Upper shell of a servo: closes the gearbox, stops the output, mounts the servo. Datum: body centre, underside.

- Meets a 40 x 20 mm body at z 23, with lips 1.2 high of outer R8.91 about x -9.8 and R7.56 about x 11.2.
- x -9.8: bearing 6 x 13 x 3.5 from z 33.3, up to 540 N; above it a 6 x 1 O-ring on a 5.99 shaft. The shaft's top 3.5 mm, to z 42.9, stays exposed.
- x 10.2: bearing 8 x 2.5 from z 33.5. x 1.2: bush 4.02 across, 2.2 long, from z 33.5.
- Output wheel 17.5 across, z 26.4 to 30.7. Its lug, 3 wide, reaches R7.8 up to z 33.1 and must stop 110 degrees each side under 3.92 N m.
- Tray holes: 4.5 mm on 48 x 10, tray face at z 25.9.
- Other gears reach R7.4 about x 1.2 and R7.15 about x 10.2; below z 24.3, R7.95 about x 1.2.
- M2 screws from below at (±17.9, ±7.9); M1.6 down into the body at (-3.5, ±8.1).
- 5,000 a year.

The stop decides the material. Lug and shoulder touch over about 1.0 x 2.2 mm at a lever of 7.1 mm, so 3.92 N m presses with 245 MPa. That is close to the yield of 6061-T6 and too much for plastic. I mill the shell from billet, inside first, so that both bearing seats and the bush seat share one setup.

The output room has a radius of 8.95 mm, which clears the wheel by 0.2 mm and leaves side walls of 1.05 mm. The big bearing reaches z 36.8, higher than the 36 mm rim, so a raised panel covers it at 37.5. The bearing presses up against a shoulder. The O-ring's room above is 7.7 mm across, which squeezes the cord by about 15% on the shaft. The boss ends at z 38.8 and leaves 4.1 mm of shaft for the horn. Threads for the M2 screws are 7.2 mm long.

The part in CadQuery (millimetres):

```python
"""Top case."""

import math
import cadquery as cq

CASE_L, CASE_W, CASE_R = 40, 20, 1.2
DECK_Z = 23
RIM_Z = 36
PANEL_Z = 37.5
BOSS_Z = 38.8
BRIGHT_EDGE = 0.4  # chamfer round rim and panel
EDGE = 0.2  # broken edges
LEAD_IN = 0.3
TAB_L, TAB_Z, TAB_T, TAB_R, TAB_EDGE = 54, 25.9, 2.5, 2, 0.1
BLEND = 0.2  # at the roots of the tabs and of the boss
MOUNT_X, MOUNT_Y, MOUNT_D = 48, 10, 4.5  # standard servo mounting pattern
MOUNT_SLOT, MOUNT_SLOT_R = 2.7, 0.6
PANEL_W, PANEL_END, PANEL_R = 17.6, 18.6, 1.5
PANEL_FALL_X, PANEL_FALL = 0, 1  # the panel curves down from here, by so much
BOSS_D, BOSS_BORE = 11, 6.15
MESH_1 = (0.3, 8, 52, 0.5, -0.5)
MESH_4 = (0.5, 10, 34, 0.5, -0.5)
OUTPUT_X = -9.8
CENTRE_X = OUTPUT_X + MESH_4[0] * (MESH_4[1] + MESH_4[2]) / 2
MOTOR_X = CENTRE_X + MESH_1[0] * (MESH_1[1] + MESH_1[2]) / 2
TRAVEL = 110
SECOND_Z = 24.6
TRAIN_TOP_Z = 33.1
END_FLOAT = 0.1
LIGHT_PRESS = 0.01
BUSH_D = 4
BUSH_FLANGE_T = 0.3
CEILING_Z = TRAIN_TOP_Z + END_FLOAT + BUSH_FLANGE_T  # the pin bearing and the upper bush start here
UPPER_BEARING = (6, 13, 3.5)
PIN_BEARING = (2.5, 8, 2.5)
UPPER_BEARING_Z = 33.3
UPPER_SEAT_Z = UPPER_BEARING_Z + UPPER_BEARING[2]
RING_RELIEF_D, RING_RELIEF_H = 10, 0.1  # clears the inner rings
SEAL_ROOM_D = 7.7
SEAL_ROOM_H = 1.35
LUG_W = 3
OUTPUT_ROOM_R, OUTPUT_ROOM_Z = 8.95, 30.9
TRAIN_ROOM_R, TRAIN_ROOM_END_X = 7.6, 11.2
FIRST_ROOM_D, FIRST_ROOM_H = 16.3, SECOND_Z - DECK_Z  # for the first wheel, the one below z 24.3
CUSP_R, STOP_CORNER_R = 1, 1.3
PIN_RELIEF_D, PIN_RELIEF_H = 4.5, 0.1
BUSH_SEAT_L, BUSH_PILOT_D, REAM_RUN_OUT = 2.3, 3.8, 0.5
CORNER_X, CORNER_Y = 35.8, 15.8
CORNER_SCREW = 2
CORNER_THREAD_L = 7.2
CORNER_DRILL_L = 8.4
TOP_SCREW_X, TOP_SCREW_Y, TOP_NOTCH_D = -3.5, 8.1, 3.3
SMALL_CLEAR = 1.7
PITCH = {1.6: 0.35, 2: 0.4, 3: 0.5}
CORNERS = [(sx * CORNER_X / 2, sy * CORNER_Y / 2) for sx, sy in ((-1, -1), (1, -1), (1, 1), (-1, 1))]
MOUNTS = [(sx * MOUNT_X / 2, sy * MOUNT_Y / 2) for sx, sy in ((-1, -1), (1, -1), (1, 1), (-1, 1))]
TOP_SCREWS = [(TOP_SCREW_X, side * TOP_SCREW_Y) for side in (-1, 1)]
PANEL_FALL_R = ((PANEL_END - PANEL_FALL_X) ** 2 + PANEL_FALL ** 2) / (2 * PANEL_FALL)


def polar(radius, angle):
    return radius * math.cos(angle), radius * math.sin(angle)


def level(z):
    return cq.Workplane("XY", origin=(0, 0, z))


def rounded_block(length, width, radius, z, height):
    return level(z).rect(length, width).extrude(height).edges("|Z").fillet(radius)


def fall_point(x):
    """Point of the panel's curved top at x, in the XZ plane."""
    return x, PANEL_Z - PANEL_FALL_R + math.sqrt(PANEL_FALL_R ** 2 - (x - PANEL_FALL_X) ** 2)


def make_flange():
    return (
        rounded_block(TAB_L, CASE_W, TAB_R, TAB_Z, TAB_T)
        .cut(level(TAB_Z).pushPoints(MOUNTS).circle(MOUNT_D / 2).extrude(TAB_T))
        .cut(level(TAB_Z).rarray(TAB_L, MOUNT_Y, 2, 2).rect(TAB_L - MOUNT_X, MOUNT_SLOT).extrude(TAB_T))
        .edges("|Z")
        .filter(lambda e: abs(e.Center().x) > TAB_L / 2 - 0.01 and abs(e.Center().y) < MOUNT_Y / 2 + MOUNT_SLOT * 0.6)
        .fillet(MOUNT_SLOT_R)
        .faces(">Z").edges().chamfer(TAB_EDGE)
    )


def make_panel():
    height = PANEL_Z - RIM_Z + 1
    notches = (
        level(RIM_Z - 1)
        .pushPoints([(x, y + math.copysign(TOP_NOTCH_D / 2, y)) for x, y in TOP_SCREWS])
        .slot2D(2 * TOP_NOTCH_D, TOP_NOTCH_D, 90)
        .extrude(height)
    )
    fall = (
        cq.Workplane("XZ")
        .moveTo(PANEL_FALL_X, PANEL_Z)
        .threePointArc(fall_point((PANEL_FALL_X + CASE_L / 2) / 2), fall_point(CASE_L / 2))
        .lineTo(CASE_L / 2, BOSS_Z)
        .lineTo(PANEL_FALL_X, BOSS_Z)
        .close()
        .extrude(CASE_W, both=True)
    )
    return (
        level(RIM_Z - 1)
        .moveTo(OUTPUT_X, PANEL_W / 2)
        .threePointArc((OUTPUT_X - PANEL_W / 2, 0), (OUTPUT_X, -PANEL_W / 2))
        .lineTo(PANEL_END, -PANEL_W / 2)
        .lineTo(PANEL_END, PANEL_W / 2)
        .close()
        .extrude(height)
        .edges("|Z").edges(">X").fillet(PANEL_R)
        .cut(notches)
        .cut(fall)
        .edges()
        .filter(lambda e: e.BoundingBox().zmin > RIM_Z and not (e.geomType() == "LINE" and abs(e.Center().x - PANEL_FALL_X) < 0.01))
        .chamfer(BRIGHT_EDGE)
    )


def make_blends():
    z = TAB_Z + TAB_T
    root = cq.selectors.BoxSelector(
        (-CASE_L / 2 - BLEND, -CASE_W / 2 - BLEND, z - 0.01),
        (CASE_L / 2 + BLEND, CASE_W / 2 + BLEND, z + 0.01),
    )
    return (
        level(z - TAB_EDGE)
        .rect(CASE_L + 4 * BLEND, 2 * CASE_W)
        .extrude(TAB_EDGE)
        .union(rounded_block(CASE_L, CASE_W, CASE_R, z, 2 * BLEND))
        .edges(root).fillet(BLEND)
        .intersect(level(0).rect(TAB_L, CASE_W - 2 * TAB_EDGE).extrude(RIM_Z))
    )


def make_train_room(height):
    return (
        level(DECK_Z)
        .center((CENTRE_X + TRAIN_ROOM_END_X) / 2, 0)
        .slot2D(TRAIN_ROOM_END_X - CENTRE_X + 2 * TRAIN_ROOM_R, 2 * TRAIN_ROOM_R)
        .extrude(height)
    )


def make_gear_room():
    height = OUTPUT_ROOM_Z - DECK_Z
    return (
        level(DECK_Z)
        .center(OUTPUT_X, 0)
        .circle(OUTPUT_ROOM_R)
        .extrude(height)
        .union(make_train_room(height))
        .edges("|Z")
        .filter(lambda e: OUTPUT_X < e.Center().x < CENTRE_X - 1 and abs(e.Center().y) > 1)
        .fillet(CUSP_R)
    )


def make_stop_room():
    """What the stop lug sweeps; it ends in two flat shoulders."""
    turn = math.radians(180 - TRAVEL)
    apex, (x, y) = OUTPUT_X + LUG_W / 2 / math.sin(turn), polar(CASE_L, turn)
    height = CEILING_Z - OUTPUT_ROOM_Z
    base = level(OUTPUT_ROOM_Z)
    return (
        base.center(OUTPUT_X, 0)
        .circle(OUTPUT_ROOM_R)
        .extrude(height)
        .cut(level(OUTPUT_ROOM_Z).polyline([(apex, 0), (apex + x, -y), (apex + x, y)]).close().extrude(height))
        .edges("|Z")
        .filter(lambda e: abs(e.Center().y) > 1)
        .fillet(STOP_CORNER_R)
        .union(level(OUTPUT_ROOM_Z).center(OUTPUT_X, 0).circle(UPPER_BEARING[1] / 2 + LEAD_IN).extrude(height))
    )


def turned(x, points):
    """A turned seat at x; its points are (radius, height above the ceiling)."""
    return cq.Workplane("XZ", origin=(x, 0, CEILING_Z)).polyline(points).close().revolve(360, (0, 0), (0, 1))


case = (
    rounded_block(CASE_L, CASE_W, CASE_R, DECK_Z, RIM_Z - DECK_Z)
    .faces(">Z").edges().chamfer(BRIGHT_EDGE)
    .union(make_flange())
    .union(make_blends())
    .union(make_panel())
    .union(level(PANEL_Z).center(OUTPUT_X, 0).circle(BOSS_D / 2).extrude(BOSS_Z - PANEL_Z))
    .faces(">Z").edges().chamfer(EDGE)
    .edges(cq.selectors.NearestToPointSelector((OUTPUT_X, 0, PANEL_Z))).fillet(BLEND)
)

# gear rooms and the stop's shoulders
case = (
    case.cut(make_gear_room())
    .cut(make_train_room(CEILING_Z - DECK_Z))
    .cut(make_stop_room())
    .cut(level(DECK_Z).center(CENTRE_X, 0).circle(FIRST_ROOM_D / 2).extrude(FIRST_ROOM_H))
)

# seats of the upper bearing and the pin bearing, room of the seal, seat of the bush
upper_r = (UPPER_BEARING[1] - LIGHT_PRESS) / 2
upper_mouth_r = UPPER_BEARING[1] / 2 + LEAD_IN
upper_h = UPPER_SEAT_Z - CEILING_Z
upper_seat = turned(OUTPUT_X, [
    (0, 0),
    (upper_mouth_r, 0),
    (upper_r, upper_mouth_r - upper_r),
    (upper_r, upper_h),
    (RING_RELIEF_D / 2, upper_h),
    (RING_RELIEF_D / 2, upper_h + RING_RELIEF_H),
    (SEAL_ROOM_D / 2 + EDGE, upper_h + RING_RELIEF_H),
    (SEAL_ROOM_D / 2, upper_h + RING_RELIEF_H + EDGE),
    (SEAL_ROOM_D / 2, upper_h + SEAL_ROOM_H),
    (BOSS_BORE / 2, upper_h + SEAL_ROOM_H),
    (BOSS_BORE / 2, BOSS_Z + 1 - CEILING_Z),
    (0, BOSS_Z + 1 - CEILING_Z),
])
pin_r = (PIN_BEARING[1] - LIGHT_PRESS) / 2
pin_seat = turned(MOTOR_X, [
    (0, 0),
    (pin_r + LEAD_IN, 0),
    (pin_r, LEAD_IN),
    (pin_r, PIN_BEARING[2]),
    (PIN_RELIEF_D / 2, PIN_BEARING[2]),
    (PIN_RELIEF_D / 2, PIN_BEARING[2] + PIN_RELIEF_H),
    (0, PIN_BEARING[2] + PIN_RELIEF_H),
])
bush_seat = turned(CENTRE_X, [
    (0, 0),
    (BUSH_D / 2 + LEAD_IN, 0),
    (BUSH_D / 2, LEAD_IN),
    (BUSH_D / 2, BUSH_SEAT_L),
    (BUSH_PILOT_D / 2, BUSH_SEAT_L),
    (BUSH_PILOT_D / 2, BUSH_SEAT_L + REAM_RUN_OUT),
    (0, BUSH_SEAT_L + REAM_RUN_OUT),
])
case = case.cut(upper_seat).cut(pin_seat).cut(bush_seat)

case = (
    case.cut(level(DECK_Z).pushPoints(TOP_SCREWS).circle(SMALL_CLEAR / 2).extrude(BOSS_Z - DECK_Z))
    # M2
    .cut(level(DECK_Z).pushPoints(CORNERS).circle(CORNER_SCREW / 2).extrude(CORNER_THREAD_L))
    .cut(level(DECK_Z).pushPoints(CORNERS).circle((CORNER_SCREW - PITCH[CORNER_SCREW]) / 2).extrude(CORNER_DRILL_L))
)

result = case
```
